- Job: the head of a welded floor pedestal, on which a 130 kg robot arm stands. 1,500 a year.
- Datum: centre of the arm's seat, x to the rear.
- Below: a 160 mm square box column with 8 mm walls, welded on, and four 20 mm ribs on the x and y axes that reach 150 mm from the centre.
- Above: two flat cast feet, x = 50 to 144 and −144 to −50, y within ±142. Between them the casting is open underneath, and its side walls clear the seat by 5 mm.
- Four M16 × 35 bolts come down through 14 mm of foot at (±125, ±125).
- Two 8 mm dowels at (−90, 125) and (90, −125) enter 11 mm, so that a replacement arm lands in the same place.
- Load: about 2,000 N m of overturning and 1,225 N m of twist in a hard stop.
- Indoors, with weld spatter.

The feet need a flat seat, and welding a column and four ribs underneath will pull any plate out of flat. So I laser-cut 25 mm S235 and machine the seats only after welding. Two lands are milled 1 mm down, from x = ±45 out to the edges. The strip between them stays as rolled, 4 mm below the casting's side walls.

The plate is 300 mm square, which just covers the rib ends, with its corners cut off by 20 mm. The upper edge is broken 1.5 mm, so 0.5 mm is left where the lands are milled. Each M16 has 35 − 14 = 21 mm of thread in the remaining 24 mm. Overturning adds about 2,000 / (2 × 0.25) = 4 kN a bolt, which is small for M16.

The dowel holes are reamed to 7.98 mm, 11.5 mm deep, so the dowels stay in the pedestal when an arm is lifted off. Two 9 mm holes vent the column.

CAD program (CadQuery, mm):

```python
"""Pedestal top. The origin is in the middle of the underside; the arm's seat is at z = 24."""

import cadquery as cq

EDGE_BREAK = 0.5  # on the free edges of thick plates
DOWEL_GRIP = 0.02
CLEAR = {3: 3.4, 4: 4.5, 5: 5.5, 6: 6.6, 8: 9, 10: 11, 16: 18}


def clipped(a0, a1, b0, b1, c):
    """A rectangle with its corners cut off."""
    return [(a0 + c, b0), (a1 - c, b0), (a1, b0 + c), (a1, b1 - c), (a1 - c, b1), (a0 + c, b1), (a0, b1 - c), (a0, b0 + c)]


PLATE, TOP_PLATE = 25, 24  # the top is milled flat under the base's feet after welding
TOP_EDGE = EDGE_BREAK + PLATE - TOP_PLATE  # its edge stays broken where it is milled
TOP_OUTLINE = clipped(-150, 150, -150, 150, 20)
BASE_BOLTS = [(-125, -125), (125, -125), (125, 125), (-125, 125)]
BASE_DOWELS, BASE_DOWEL = [(-90, 125), (90, -125)], 8  # an exchanged arm stands where the last one stood
TOP_VENTS = [(0, -55), (0, 55)]

plate = (
    cq.Workplane("XY")
    .polyline(TOP_OUTLINE)
    .close()
    .extrude(PLATE)
    .faces("<Z")
    .edges()
    .chamfer(EDGE_BREAK)
    .faces(">Z")
    .edges()
    .chamfer(TOP_EDGE)
)

vents = cq.Workplane("XY").pushPoints(TOP_VENTS).circle(CLEAR[8] / 2).extrude(PLATE)
feet = (
    cq.Workplane("XY")
    .workplane(offset=TOP_PLATE)
    .pushPoints([(-105, 0), (105, 0)])
    .rect(120, 330)
    .extrude(PLATE - TOP_PLATE)
)
bolts = cq.Workplane("XY").pushPoints(BASE_BOLTS).circle(16 / 2).extrude(TOP_PLATE)
plate = plate.cut(vents).cut(feet).cut(bolts)

# reamed dowel holes, with the drill's point below
d = BASE_DOWEL - DOWEL_GRIP
depth = 11.5
ream = (
    cq.Workplane("XZ")
    .polyline([
        (0, TOP_PLATE),
        (d / 2, TOP_PLATE),
        (d / 2, TOP_PLATE - depth),
        (d / 2 - 0.1, TOP_PLATE - depth),
        (d / 2 - 0.1, TOP_PLATE - depth - 0.6),
        (0, TOP_PLATE - depth - 0.6 - 0.18 * (d - 0.2)),
    ])
    .close()
    .revolve(360, (0, 0, 0), (0, 1, 0))
)
for x, y in BASE_DOWELS:
    plate = plate.cut(ream.translate((x, y, 0)))

result = plate
```
